Guard disc for a seam-tracing tool on a robot. It must be 200 mm across, and it also holds the tool's rod.

From the disc's centre, measured toward the rod: the edge of an aluminium mounting plate, 120 mm wide and 15 mm thick, meets the back face between 5 and 20 mm. The rod, ground to 18.05 mm, passes square through the disc at 77 mm. On the back face an aluminium boss, 36 mm across and 15 mm long, surrounds the rod and lengthens its seat.

Rod and grip weigh 1.2 kg and hang mostly behind the disc, so a hard stop of the arm puts about 10 N m into it through the rod. Every gram comes off the robot's payload. Coolant mist. We build 1,200 tools a year.

Weight rules here, and both neighbours are aluminium, so I use 6061-T6 plate that can be welded to them. At 10 mm the disc weighs about 0.85 kg; in steel it would be nearly 2.5.

It is a plain round, laser-cut, with one 18 mm hole finished to size for the rod. The rod is 0.05 mm larger and is pressed in from behind, through the boss, whose own chamfer leads it. The disc's 0.5 mm chamfer is on the front, where the rod comes out. The hole's back edge is sharp, so the bores of boss and disc are finished in one pass after the boss is welded on: a step between them would catch the rod.

The hole leaves 14 mm of metal to the rim, and the boss stays 5 mm inside it. The 10 N m bends the disc between rod and plate. If only the boss's 36 mm width carries it, the stress is 10,000 / (36 × 10² / 6) = 17 MPa, low enough even where welding has softened the alloy. Paint goes on after welding, so no bare seam is left to the coolant.

The part in CadQuery (millimetres):

```python
"""Tool disc. Its centre is at the origin, its back face on z = 0, and the rod on +x.
ROD_X and DISC_CENTRE are measured from the mounting plate's nearer face, 5 mm from the disc's centre."""

import cadquery as cq

LEAD = 0.5  # chamfer on the hole's front edge
DISC_T = 10
DISC_D = 200
DISC_CENTRE = -5
ROD_D = 18
ROD_X = 72

disc = (
    cq.Workplane("XY")
    .circle(DISC_D / 2)
    .moveTo(ROD_X - DISC_CENTRE, 0)
    .circle(ROD_D / 2)
    .extrude(DISC_T)
    .faces(">Z")
    .edges(cq.selectors.RadiusNthSelector(0))
    .chamfer(LEAD)
)

result = disc
```
